This pinion takes the waist motor's torque to a large gear in a robot's turret. Annual need: 150.

All heights are below the motor's mounting face; the shaft points down.

- Shaft: 22 mm, shoulder at 6, end at 57, with a 6 mm key and an M8 thread in its end. A washer and screw pull the pinion up against the shoulder.
- Mating gear: module 2, 97 teeth, 20°, hardened, between 39 and 57; its axis is 127 mm away.
- Cavity: 74 mm across, ending at 75. The washer and screw head need 12 mm of that.

The motor gives 10 N m all day and about 26 N m at peak, in both directions, at up to 2,930 rpm. The room is greased. Play in the teeth shows at the arm's tip, so the pinion must run true on the shaft.

The centre distance and the mating gear leave 30 teeth of module 2, 64 mm over the tips, which fits the cavity with 5 mm all round.

The tooth load is small: 26 / 0.03 = 870 N at peak. But the teeth pass at 9 m/s, so wear decides. I choose 16MnCr5, hobbed and case-hardened. The bore is ground last, so that it is true after hardening; the flanks stay as hobbed.

The teeth are 22 mm wide and cover the gear's 18 mm with margin at both sides. A 40 mm hub carries on up to the shaft's shoulder, 52 mm in all. It is slimmer than the tooth roots, so the hob runs out freely, and it leaves 6 mm of steel over the broached keyway. The lower end stands 1 mm past the shaft, so the washer clamps the pinion.

The model, in CadQuery:

```python
"""Pinion. z = 0 is its lower end, 58 below the motor's mounting face; z points up, toward the motor."""

import math
import cadquery as cq

KEYS = {10: (3, 1.4), 14: (5, 2.3), 19: (6, 2.8), 22: (6, 2.8), 28: (8, 3.3), 32: (10, 3.3)}  # DIN 6885: width, depth in the hub
LEAD = 0.5

module, teeth, width = 2, 30, 22
BACKLASH = 0.1

pitch_r = module * teeth / 2
tip_r = pitch_r + module

PINION_L = 52
PINION_HUB = 40


def flank():
    """Radius and half angle of a 20 degree involute tooth, from root to tip."""
    base, root = pitch_r * math.cos(math.radians(20)), pitch_r - 1.25 * module

    def involute(radius):
        a = math.acos(min(base / radius, 1))
        return math.tan(a) - a

    def half(radius):
        return (math.pi * module / 2 - BACKLASH) / (2 * pitch_r) + involute(pitch_r) - involute(radius)

    start = max(base, root)
    return [(q, half(q)) for q in (root, (start + tip_r) / 2 - 0.1 * module, tip_r)]


def gear_outline(sketch):
    """A spur gear's outline, with a tooth on +x."""
    def polar(r, a):
        return (r * math.cos(a), r * math.sin(a))

    step, curve = math.tau / teeth, flank()
    for k in range(teeth):
        up = [polar(r, k * step - a) for r, a in curve]
        down = [polar(r, k * step + a) for r, a in curve[::-1]]
        sketch = sketch.lineTo(*up[0]) if k else sketch.moveTo(*up[0])
        sketch = sketch.threePointArc(up[1], up[2]).lineTo(*down[0]).threePointArc(down[1], down[2])
    return sketch.close()


def cut_teeth(body):
    blank = cq.Workplane("XY").circle(tip_r + 1)
    return body.cut(gear_outline(blank).extrude(width))


def pinion_blank(shaft, hub, length):
    bore = shaft / 2
    return (
        cq.Workplane("XZ")
        .polyline([
            (bore + LEAD, 0),
            (tip_r - LEAD, 0),
            (tip_r, LEAD),
            (tip_r, width - LEAD),
            (tip_r - LEAD, width),
            (hub / 2, width),
            (hub / 2, length - 1),
            (hub / 2 - 1, length),
            (bore + LEAD, length),
            (bore, length - LEAD),
            (bore, LEAD),
        ])
        .close()
        .revolve(360, (0, 0, 0), (0, 1, 0))
    )


shaft = 22
hub = PINION_HUB
length = PINION_L
key_width, key_depth = KEYS[shaft]

keyway = cq.Workplane("XY").box(shaft / 2 + key_depth, key_width, length, centered=(False, True, False))

result = cut_teeth(pinion_blank(shaft, hub, length)).cut(keyway)
```
